The coil that opens a motor's holding brake, 2150 turns of 0.15 mm enamelled wire, needs a carrier that insulates it from the steel round it. It drops into a ring-shaped pocket, 35 mm inside and 50 mm outside, and is potted there. The pocket's floor meets both walls in a bevel of 0.25 mm. From the pocket's floor, z = 0, the pole faces lie at z = 14.5; an armature lands on them, so nothing may stand higher. Both coil ends leave through a radial hole of 3.5 mm in the outer wall, its middle at z = 2. The coil takes 28 W at 90 V DC inside a hot motor. Production needs 20,000 a year.

The wire needs as much of the pocket as it can get, so the walls are thin: the barrel goes from 1.15 mm at its lower end to 1 mm at its upper, and the rims from 1 mm at the barrel to 0.85 mm at their edge. That leaves a winding space 12 mm long and 5.75 mm deep up to a coil of 49 mm, and the copper fills 55 % of it. PPS-GF40 flows into such walls and bears the coil's heat.

The bore is 35.2 mm and the rims are 49.6 mm, which gives 0.1 and 0.2 mm of room on each side. The length of 14 mm stays 0.5 mm below the pole faces. The lower rim's outer edge has a bevel of 0.3 mm. A sharp edge would meet the bevel at the pocket's floor and hold the bobbin up by 0.05 mm, or by 0.15 mm where it sits off centre, which would leave only 0.35 mm below the pole faces.

Two side slides form the winding space and a core the bore. Both rims have a flat on one side, 0.2 mm deep and 0.4 mm from the pocket's wall. There they still stand 0.1 mm over a coil of 49 mm; with a flat 0.4 mm deep they would end 0.1 mm short of it and not hold its last layer. On the upper flat lies the gate. Its vestige is held to 0.2 mm and can't jam in the pocket, since 0.3 mm of room is left even where the bobbin sits off centre. The lower rim has a notch of 3.5 mm there, where the leads pass to the hole.

The part in FreeCAD (millimetres):

```python
"""Bobbin. Both rims have a flat on +X: in one the leads leave by a notch, on the other lies the gate."""

import math

import FreeCAD as App
import Part
from FreeCAD import Vector

LEAD_HOLE_D = 3.5
COIL_POCKET_ID = 35
COIL_POCKET_OD = 50
BOBBIN_WALL = 1
BOBBIN_L = 14
BOBBIN_PLAY = 0.2
BOBBIN_NOTCH_R = 23
BOBBIN_GATE_SINK = 0.2  # a flat on the rims keeps the gate's vestige off the pocket's wall; deeper than 0.3, it would not hold a coil of 49


def section(points):
    """Half the section of a round piece, through (radius, z) corners; a third number rounds that corner."""
    corners = [Vector(p[0], 0, p[1]) for p in points]
    bends = []
    for i, corner in enumerate(corners):
        if len(points[i]) == 2:
            bends.append((corner, None, corner))
            continue
        radius = points[i][2]
        back = (corners[i - 1] - corner).normalize()
        ahead = (corners[(i + 1) % len(corners)] - corner).normalize()
        half = back.getAngle(ahead) / 2
        start = corner + back * (radius / math.tan(half))
        end = corner + ahead * (radius / math.tan(half))
        middle = corner + (back + ahead).normalize() * (radius / math.sin(half) - radius)
        bends.append((start, middle, end))
    edges = []
    for i, (start, middle, end) in enumerate(bends):
        edges.append(Part.LineSegment(bends[i - 1][2], start).toShape())
        if middle is not None:
            edges.append(Part.Arc(start, middle, end).toShape())
    return Part.Face(Part.Wire(edges))


BOBBIN_ID, BOBBIN_OD = COIL_POCKET_ID + BOBBIN_PLAY, COIL_POCKET_OD - 2 * BOBBIN_PLAY

inner, barrel, outer = BOBBIN_ID / 2, BOBBIN_ID / 2 + BOBBIN_WALL + 0.15, BOBBIN_OD / 2

# both lower edges are bevelled, to clear the bevels at the pocket's floor
bobbin = section([(inner + 0.3, 0), (outer - 0.3, 0), (outer, 0.3), (outer, BOBBIN_WALL - 0.15), (barrel, BOBBIN_WALL, 0.4), (barrel, BOBBIN_L - BOBBIN_WALL, 0.4), (outer, BOBBIN_L - BOBBIN_WALL + 0.15),
                  (outer, BOBBIN_L), (inner + 0.15, BOBBIN_L), (inner, 0.3)]).revolve(Vector(0, 0, 0), Vector(0, 0, 1), 360)

r = LEAD_HOLE_D / 2
notch_end = Part.Arc(Vector(BOBBIN_NOTCH_R, r, 0), Vector(BOBBIN_NOTCH_R - r, 0, 0), Vector(BOBBIN_NOTCH_R, -r, 0)).toShape()
notch_sides = Part.makePolygon([Vector(BOBBIN_NOTCH_R, -r, 0), Vector(outer + 1, -r, 0), Vector(outer + 1, r, 0), Vector(BOBBIN_NOTCH_R, r, 0)])
notch = Part.Face(Part.Wire([notch_end] + notch_sides.Edges)).extrude(Vector(0, 0, BOBBIN_WALL))
bobbin = bobbin.cut(notch)

flat = Part.makeBox(1, 2 * outer, BOBBIN_L + 2, Vector(outer - BOBBIN_GATE_SINK, -outer, -1))
bobbin = bobbin.cut(flat)

result = bobbin
Part.show(result)
```
